Forty a year are needed of a stiffener for a curved cabinet door of 1.2 mm steel, whose inner face has a radius of 552.8 mm and spans 24.7° to each side of its middle. One is welded along the door's bottom at 128 mm above the floor, just over a frame hoop that ends at 125 mm, and one near its top at 681 mm; an upright bar 3 mm thick, 18.5° from the middle, ends against both. With the door locked, a 100 N pull at a lower corner may open it by no more than 3 mm, and the last 10 mm at each side edge must stay free.

A thin curved sheet bends easily at its free edges, so the rib must be deep in the radial direction. I set a strip of 20 × 3 mm on edge: its second moment is 3 × 20³ / 12 = 2,000 mm⁴, against 45 mm⁴ if the same strip lay flat on the door.

Bending a strip the hard way to this radius is awkward. Cut from 3 mm S235 plate by laser, the curve comes out exact, with an outer radius of 552.8 mm to match the door. The rib then also serves as a gauge that pulls the rolled sheet to its true curve during welding.

It spans 46°, which leaves 1.7°, or 16 mm, free at each side edge. Being only 3 mm thick, it takes little height above the frame hoop. It has no holes and is symmetrical, so top and bottom use the same piece.

CAD program (FreeCAD, mm):

```python
"""Door rib, about the axis of the door's curve. Its top is z = 0; its underside, z = -3, lies 128 or 681 above the floor."""

import FreeCAD as App
import Part
from FreeCAD import Vector

DRUM_R = 554
DOOR_T = 1.2
RIB_W = 20
RIB_T = 3
RIB_HALF = 23


def arc_wall(r, t, height, angle):
    """A curved strip that starts on +x and hangs down from z = 0; t is its radial depth."""
    profile = Part.makePolygon([
        Vector(r - t, 0, -height),
        Vector(r - t, 0, 0),
        Vector(r, 0, 0),
        Vector(r, 0, -height),
        Vector(r - t, 0, -height),
    ])
    return Part.Face(profile).revolve(Vector(0, 0, 0), Vector(0, 0, 1), angle)


result = arc_wall(DRUM_R - DOOR_T, RIB_W, RIB_T, 2 * RIB_HALF)
Part.show(result)
```
